- Keeps cleaning water from running past an operator display into the hood of a hospital robot.
- Display: body 64 × 102 with 4 mm corners, passing through the hood. Its flange is 74 × 112, also with 4 mm corners.
- Hood: a window of 65 × 103 in a flat land of 75 × 113.
- When the display is clamped, its flange stands 1.4 above the land.
- The clamp pulls gently from behind; the hood is thin plastic and must not be bent.
- Wiped daily with disinfectant.
- The seal stays on the display when that is taken out.
- 120 a year.

A light clamp on a thin hood calls for a seal that gives easily, so I use closed-cell foam: it is soft, and water does not soak through it. The sheet is 2 mm thick and is squeezed to the 1.4 mm gap, by 30%, which closes small waves in the plastic without pushing hard.

The shape is a plain frame, 74 × 112 outside and 64 × 102 inside. It slips over the display's body, which centres it, and is glued under the flange, so it comes away with the display. Five millimetres of width cover the flange completely; 4.5 of them lie on the land, beyond the window's clearance. The outside stays half a millimetre inside the land's edge and can't ride up on it.

The frame is cut from sheet in one piece, with no joint at a corner to leak.

The model, in CadQuery:

```python
"""Display gasket."""

import cadquery as cq

DISPLAY_SIZE = (64, 102)
GASKET_T = 2


def block(length, width, z0, z1, r):
    return (
        cq.Workplane("XY", origin=(0, 0, z0))
        .rect(length, width)
        .extrude(z1 - z0)
        .edges("|Z")
        .fillet(r)
    )


gasket = block(DISPLAY_SIZE[0] + 10, DISPLAY_SIZE[1] + 10, -GASKET_T, 0, 4).cut(
    block(*DISPLAY_SIZE, -GASKET_T, 0, 4)
)

result = gasket
```
